You're designing the last gear of a waterproof micro servo, which is also the shaft that the user's arm fits on. Heights are from its underside.

- Drive: 9-tooth pinion, module 0.3, 25°, shift +0.35, axis 6.0 away, reaching up to 3.3
- Below: a shaft 1.4 across enters 2.2 deep; above that its D-shaped end, 1.2 across with a flat 0.45 from the axis, reaches 3.4 and sets the angle
- Close under it: a pinion that turns freely on this shaft ends 0.1 below the underside; the drive pinion's own wheel, 4.85 in radius, ends 0.15 below
- Stop: a fixed 0.5 plate from 3.3 to 3.8, outer radius 4.9, must halt it 95° each way
- Ball bearing 5 × 8 × 2 from 3.9; O-ring 5 × 0.8 between 6.0 and 6.9
- Arm: 25-tooth spline, 4.9, M2 screw, clear of the case from 7.3 to 11.0

The room round the teeth is 10 across. It must survive 0.57 N·m and 57 N sideways at the arm. The top stands in the wet. Low mass matters; 100,000 a year.

One piece from teeth to spline leaves no joint in the 0.57 N·m path. It is turned from 7075, about a third of steel's weight, then hobbed.

The 31 teeth have a 3.15 face, because this mesh carries 123 N. Hard stalls will still bed the aluminium flanks in, so backlash grows with use.

The stop lug stands 0.55 above the teeth and reaches out to 4.1. The tooth roots lie at 4.17, so the hob passes clear of it. Large 1.3 fillets join it to the hub.

Above the hub a 5.002 journal takes the bearing as a light press and gives the O-ring its land. The spline's vees are milled with a pointed 90° cutter, which runs out at 6.88, above where the O-ring touches. They must not be hobbed: even an 8 mm hob would run out down to 5.6, right across the land. Clear anodising protects that land and the spline from water.

From below, a 1.39 socket grips the shaft, and a broached D fits one way only. From above, the M2 thread is 4 deep. A closed web of 0.85 remains between the two holes, so water at the arm screw cannot run down inside.

The part in FreeCAD (millimetres):

```python
"""Output gear."""

import FreeCAD as App
import Part
from FreeCAD import Vector
from math import acos, atan2, cos, pi, radians, sin, sqrt, tan


class Mesh:
    def __init__(self, pinion, wheel, face, angle, shift, addendum, backlash):
        self.pinion, self.wheel, self.face, self.angle = pinion, wheel, face, angle
        self.shift, self.addendum, self.backlash = shift, addendum, backlash


TOP_SEAM = 16.1
TURRET_D = 11.9
PAD_H = 0.1
MODULE = 0.3
MESH_1, MESH_2 = Mesh(7, 32, 0.5, 20, 0.55, 0.8, 0.06), Mesh(8, 32, 0.6, 20, 0.55, 0.8, 0.05)
MESH_3, MESH_4 = Mesh(9, 31, 1.1, 25, 0.35, 0.9, 0.03), Mesh(9, 31, 3.15, 25, 0.35, 0.9, 0.03)
WHEEL_GAPS = (0.3, 0.35, 0.25)
END_PLAY = 0.1
COLLAR_H = 0.1
CHAMFER = 0.15
PAD_TOP = TOP_SEAM + PAD_H
WHEEL_1_Z = PAD_TOP + COLLAR_H
WHEEL_2_Z = WHEEL_1_Z + MESH_1.face + WHEEL_GAPS[0]
WHEEL_3_Z = WHEEL_2_Z + MESH_2.face + WHEEL_GAPS[1]
WHEEL_4_Z = WHEEL_3_Z + MESH_3.face + WHEEL_GAPS[2]
OUTPUT_Z = WHEEL_4_Z - COLLAR_H
OUTPUT_TOP = WHEEL_4_Z + MESH_4.face
SPLINE_TEETH, SPLINE_D, SPLINE_Z, SPLINE_TOP, SPLINE_CHAMFER = 25, 4.9, 26.5, 30.3, 0.3
SPLINE_DEEP = 0.27
ARM_SCREW, TAP_DRILL, COUNTERSINK_D = 2, 1.6, 2.4
THREAD_DEEP, TAP_DRILL_DEEP = 4, 4.8
LUG_R = 4.1
LUG_W = 2.1
LUG_H = 0.55
LUG_FILLET = 1.3
LUG_HUB = 5.9
STOP_R = 4.9
BEARING_BORE = 5
BEARING_Z = 23.2
JOURNAL_PRESS = 0.002
INNER_RING_D = 5.8
SENSOR_D, SENSOR_PRESS, SOCKET_L, THRUST_D = 1.4, 0.01, 2.2, 2
KEY_D = 1.2
KEY_FLAT = 0.45
KEY_L = 1.2
KEY_PLAY = 0.02
CHIP_ROOM = 1.1

ORIGIN, X, Z = Vector(0, 0, 0), Vector(1, 0, 0), Vector(0, 0, 1)


def drill_point(d):
    return d / 2 / tan(radians(59))


def polar(r, angle):
    return Vector(r * cos(angle), r * sin(angle), 0)


def line(a, b):
    return Part.LineSegment(a, b).toShape()


def arc(a, b, c):
    return Part.Arc(a, b, c).toShape()


def spline(points):
    curve = Part.BSplineCurve()
    curve.interpolate(points)
    return curve.toShape()


def polygon(points):
    return Part.Face(Part.makePolygon(points + points[:1]))


class Teeth:
    def __init__(self, count, shift, angle, addendum, thinning):
        self.count, self.shift, self.angle = count, shift, angle
        self.addendum, self.thinning = addendum, thinning


def wheel_teeth(mesh):
    return Teeth(mesh.wheel, -mesh.shift, mesh.angle, 1, mesh.backlash / 2)


def tip_r(teeth):
    return MODULE * (teeth.count / 2 + teeth.addendum + teeth.shift)


def root_r(teeth):
    return MODULE * (teeth.count / 2 - 1.25 + teeth.shift)


def base_r(teeth):
    return MODULE * teeth.count / 2 * cos(radians(teeth.angle))


def half_tooth(r, teeth):
    """Half the angle, in radians, that an involute tooth takes up at radius r."""
    a, b = radians(teeth.angle), acos(min(1, base_r(teeth) / r))
    return (pi / 2 + 2 * teeth.shift * tan(a) - teeth.thinning / MODULE) / teeth.count + tan(a) - a - tan(b) + b


def tooth_gaps(teeth):
    """All gaps of a spur gear that has a tooth on +x."""
    root, out = root_r(teeth), tip_r(teeth) + MODULE / 20
    start = max(root, base_r(teeth))
    radii = [root] + [start + (out - start) * (k / 5) ** 1.5 for k in range(6)]
    flank = [(r, pi / teeth.count - half_tooth(r, teeth)) for r in radii]
    left, right = ([polar(r, side * a) for r, a in flank] for side in (1, -1))
    peak = Vector(out + MODULE, 0, 0)
    edges = [spline(left[1:]), line(left[-1], peak), line(peak, right[-1]), spline(right[:0:-1])]
    if start > root:
        edges.append(line(right[1], right[0]))
    edges.append(arc(right[0], Vector(root, 0, 0), left[0]))
    if start > root:
        edges.append(line(left[0], left[1]))
    gap = Part.Face(Part.Wire(edges))
    return [gap.rotated(ORIGIN, Z, (k + 0.5) * 360 / teeth.count) for k in range(teeth.count)]


def key_section(play=0):
    """The D-shaped end of the shaft from below, widened by the play, with the flat toward +x; it fits one way only."""
    r, flat = (KEY_D + play) / 2, KEY_FLAT + play / 2
    y = sqrt(r ** 2 - flat ** 2)
    a, b = Vector(flat, y, 0), Vector(flat, -y, 0)
    return Part.Face(Part.Wire([arc(a, Vector(-r, 0, 0), b), line(b, a)]))


def output_profile():
    """(radius, z) of the output gear's turned outside, from the thrust boss under it up. The lug lies inside the roots, clear of the hob."""
    tip, journal, face = tip_r(wheel_teeth(MESH_4)), (BEARING_BORE + JOURNAL_PRESS) / 2, OUTPUT_TOP - OUTPUT_Z
    seat, spline, top = BEARING_Z - OUTPUT_Z, SPLINE_Z - OUTPUT_Z, SPLINE_TOP - OUTPUT_Z
    return [(THRUST_D / 2, 0), (THRUST_D / 2, COLLAR_H), (tip, COLLAR_H), (tip, face), (LUG_R, face), (LUG_R, face + LUG_H), (INNER_RING_D / 2, face + LUG_H),
            (INNER_RING_D / 2, seat), (journal, seat), (journal, spline - CHAMFER), (SPLINE_D / 2, spline), (SPLINE_D / 2, top - SPLINE_CHAMFER), (SPLINE_D / 2 - SPLINE_CHAMFER, top)]


def lug_outline():
    """What stays of the blank above the teeth: the hub, and the stop lug toward -x."""
    hub, side = LUG_HUB / 2, LUG_W / 2
    # centre of the fillet between hub and lug
    y = side + LUG_FILLET
    x = -sqrt((hub + LUG_FILLET) ** 2 - y ** 2)
    angle = atan2(y, x)
    p = [Vector(-TURRET_D / 2, side, 0), Vector(x, side, 0),
         Vector(x, y, 0) + polar(LUG_FILLET, (angle - 1.5 * pi) / 2), polar(hub, angle)]
    q = [Vector(v.x, -v.y, 0) for v in p]
    return Part.Face(Part.Wire([
        line(p[0], p[1]), arc(p[1], p[2], p[3]), arc(p[3], Vector(hub, 0, 0), q[3]),
        arc(q[3], q[2], q[1]), line(q[1], q[0]), line(q[0], p[0])]))


def spline_groove():
    """A 90 degree vee that opens toward +x, with its root up the z axis and the cutter's run-out below z = 0."""
    reach = SPLINE_DEEP + CHAMFER
    vee = polygon([ORIGIN, Vector(reach, -reach, 0), Vector(reach, reach, 0)])
    half = polygon([ORIGIN, Vector(reach, -reach, 0), Vector(reach, 0, 0)])
    groove = vee.extrude(Vector(0, 0, SPLINE_TOP - SPLINE_Z))
    return groove.fuse(half.revolve(ORIGIN, X, 180)).removeSplitter()


face, top = OUTPUT_TOP - OUTPUT_Z, SPLINE_TOP - OUTPUT_Z
socket, pilot = (SENSOR_D - SENSOR_PRESS) / 2, SOCKET_L + KEY_L + END_PLAY + CHIP_ROOM

profile = [(0, pilot + drill_point(2 * KEY_FLAT)), (KEY_FLAT, pilot), (KEY_FLAT, SOCKET_L), (socket, SOCKET_L), (socket, COLLAR_H), (socket + COLLAR_H, 0),
           *output_profile(), (COUNTERSINK_D / 2, top), (ARM_SCREW / 2, top - (COUNTERSINK_D - ARM_SCREW) / 2), (ARM_SCREW / 2, top - THREAD_DEEP),
           (TAP_DRILL / 2, top - THREAD_DEEP), (TAP_DRILL / 2, top - TAP_DRILL_DEEP), (0, top - TAP_DRILL_DEEP - drill_point(TAP_DRILL))]
gear = polygon([Vector(0, r, z) for r, z in profile]).revolve(ORIGIN, Z, 360)

around_lug = Part.makeCylinder(STOP_R, LUG_H).cut(lug_outline().extrude(Vector(0, 0, LUG_H)))
gear = gear.cut(around_lug.translated(Vector(0, 0, face))).removeSplitter()

gear = gear.cut([gap.extrude(Vector(0, 0, face)) for gap in tooth_gaps(wheel_teeth(MESH_4))])

groove = spline_groove().translated(Vector(SPLINE_D / 2 - SPLINE_DEEP, 0, SPLINE_Z - OUTPUT_Z))
for k in range(SPLINE_TEETH):
    gear = gear.cut(groove.rotated(ORIGIN, Z, k * 360 / SPLINE_TEETH))

gear = gear.cut(key_section(KEY_PLAY).extrude(Vector(0, 0, pilot - CHIP_ROOM)))

result = gear
Part.show(result)
```
